- This piece joins a user's three air hoses to an air motor and forms its rear face, z = 0.
- Hose threads to ISO 228: two G3/4 at radius 28.5, ±55° from +y; one G1 at 24.5 mm toward −y. Fittings need hexagons 32 and 41 mm across flats.
- The cap ahead has a 96 mm socket, its rim at z = 9.5 and its floor at z = 19. Its air wells are 24 mm wide at the inlets and 28 mm at the exhaust.
- Six M6 screws enter from the rear at radius 41, ±18°, ±108° and ±140° from +y. A 5 mm pin at radius 32, −32° from +x, sets the angle.
- Up to 7 bar at a port; splashed with water.
- The guard tube has a 130 mm bore.
- 300 a year.

Three large threads and their seals must share one small face. The cover is turned from 6061-T6 bar, and its ports, seal seats and screw holes are milled.

The spigot is 95.94 mm across, 0.06 mm under its socket, and bears on the socket floor at 19 mm. The 100 mm rim ends at 9 mm, so a 0.5 mm seam stays open and the rim cannot take the clamp load.

Each port has an O-ring seat 1.5 mm deep in the front face: 33 mm wide at the inlets, 40 mm at the exhaust. This leaves 17.5 mm of thread. At 7 bar the larger seal pushes with 0.7 × 1,257 = 880 N, a light load for six M6 screws.

The screw heads sink 10.5 mm, clear of the hose fittings, with 8.5 mm of metal below. A 4 mm radius rounds the outer edge.

The part in FreeCAD (millimetres):

```python
"""Port cover."""

import math

import FreeCAD as App
import Part
from FreeCAD import Vector

CAP_D = 100
COVER_H = 9
COVER_ROUND = 4
SEAM_ROUND = 0.8
EDGE, LEAD_IN = 0.3, 0.5
PILOT_PLAY = 0.06
DOWEL_TIGHT = 4.98
DOWEL_DEPTH = 6.5
DOWEL_R, DOWEL_ANGLE = 32, -32  # from +x; sets the cover's angle on the cap
INLET_THREAD = 26.44
INLET_R = 28.5
INLET_ANGLE = 55
EXHAUST_THREAD = 33.25
EXHAUST_AT = (0, -24.5)
CORD_DEPTH = 1.5
INLET_SEAL_D = 33
EXHAUST_SEAL_D = 40
SPIGOT_D, COVER_L = 96, 19
SCREW_R = 41
SCREW_ANGLES = (18, 108, 140)
SCREW_HOLE = 6.6
SCREW_SINK_D = 11
SCREW_SINK = 10.5


def polar(r, angle):
    return r * math.cos(math.radians(angle)), r * math.sin(math.radians(angle))


def both_sides(r, *angles):
    """Places on radius r, at each angle to both sides of +y."""
    return [polar(r, 90 - side * angle) for side in (1, -1) for angle in angles]


SCREWS_AT = both_sides(SCREW_R, *SCREW_ANGLES)
DOWEL_AT = polar(DOWEL_R, DOWEL_ANGLE)
INLETS_AT = both_sides(INLET_R, INLET_ANGLE)

flange = Part.makeCylinder(CAP_D / 2, COVER_H)
flange = flange.makeFillet(COVER_ROUND, [e for e in flange.Edges if e.CenterOfMass.z < 0.01])
flange = flange.makeFillet(SEAM_ROUND, [e for e in flange.Edges if e.CenterOfMass.z > COVER_H - 0.01])

spigot = Part.makeCylinder((SPIGOT_D - PILOT_PLAY) / 2, COVER_L - COVER_H, Vector(0, 0, COVER_H))
spigot = spigot.makeChamfer(LEAD_IN, [e for e in spigot.Edges if e.CenterOfMass.z > COVER_L - 0.01])

cover = flange.fuse(spigot).removeSplitter()

for places, thread, seal_d in (
        (INLETS_AT, INLET_THREAD, INLET_SEAL_D), ([EXHAUST_AT], EXHAUST_THREAD, EXHAUST_SEAL_D)):
    for x, y in places:
        cover = cover.cut(Part.makeCylinder(thread / 2, COVER_L, Vector(x, y, 0)))
        cover = cover.cut(Part.makeCylinder(seal_d / 2, CORD_DEPTH, Vector(x, y, COVER_L - CORD_DEPTH)))
        cover = cover.cut(Part.makeCone(thread / 2 + EDGE, thread / 2, EDGE, Vector(x, y, 0)))

cover = cover.cut(Part.makeCylinder(DOWEL_TIGHT / 2, DOWEL_DEPTH, Vector(*DOWEL_AT, COVER_L - DOWEL_DEPTH)))

for x, y in SCREWS_AT:
    cover = cover.cut(Part.makeCylinder(SCREW_HOLE / 2, COVER_L, Vector(x, y, 0)))
    cover = cover.cut(Part.makeCylinder(SCREW_SINK_D / 2, SCREW_SINK, Vector(x, y, 0)))

result = cover.removeSplitter()
Part.show(result)
```
